Heights count from the panel's cell face, positive away from the panel.
- Carries the clamping force of a folded solar wing through its outer panel, which is 12.7 mm thick and has a 44.6 mm hole for this part.
- The folded inner panel offers a flat ring, 38 mm outside, at +9 mm. Inside it a cup narrows from 32 to 26 mm over 3 mm. The two must centre each other, and part freely when the wing swings open.
- A tie runs through the middle to a sliding stud: 8 mm shank, and a 14 mm head 3 mm high.
- The stud's head rests at -3 mm once the tie is cut, and 2.5 mm higher while the tie holds.
- A stack of disc springs, 23 mm outside, presses on the panel's back side at -12.7 mm with 650 N.
- Vacuum, -40 to 70 °C; 120 a year.

The spring force should go straight from bush to bush and leave the honeycomb alone. So the body is one piece from the springs' seat to the mating face at +9 mm. That face is a ring from 38 down to about 32 mm, and 650 N puts 2 MPa on it.

A 45° cone, 2.8 mm high and 31.6 mm at its base, enters the cup with 0.2 mm of play. It centres without carrying the clamp load, and at 45° it can't jam as the panel swings away.

The stud slides in an 8.2 mm bore through a floor 9.7 mm thick, which also backs the disc springs. Above the floor a 23 mm hollow gives the head room to rise.

A 44 mm body is potted in the panel, and a 48 mm flange sets its depth. It's turned from 7075 bar and hard anodised, because the stud and the other panel's cup rub on it.

CAD program (OpenSCAD, mm):

```openscad
// Outer bush. Capped bush with a cone; the tensioner slides in its hub.

$fn = 96;

SOLAR_SKIN = 0.3;
WING_CORE = 12;
FILM = 0.1;  // under the cells and round the edges: half polyimide, half its adhesive
WING_T = FILM + WING_CORE + 2 * SOLAR_SKIN;
BUSH_D = 44;
BUSH_FLANGE = 48;
BUSH_BORE = 26;
CUP_DEPTH = 3;
CONE_PLAY = 0.2;
BUSH_FLOOR = -3;
TENSIONER_BORE = 8.2;
FOLD_Y = -9;

front = -FOLD_Y;
cone = CUP_DEPTH - CONE_PLAY;
chamfer = 0.5;

// What the bush is revolved from: corners [radius, z]
module half_section() {
    polygon([
        [TENSIONER_BORE / 2, -WING_T],
        [BUSH_D / 2 - chamfer, -WING_T],
        [BUSH_D / 2, -WING_T + chamfer],
        [BUSH_D / 2, 0],
        [BUSH_FLANGE / 2, 0],
        [BUSH_FLANGE / 2, 2],
        [38 / 2, 2],
        [38 / 2, front],
        [BUSH_BORE / 2 + cone, front],
        [BUSH_BORE / 2, front + cone],
        [23 / 2, front + cone],
        [23 / 2, BUSH_FLOOR],
        [TENSIONER_BORE / 2, BUSH_FLOOR]
    ]);
}

module bush() {
    rotate_extrude() half_section();
}

bush();
```
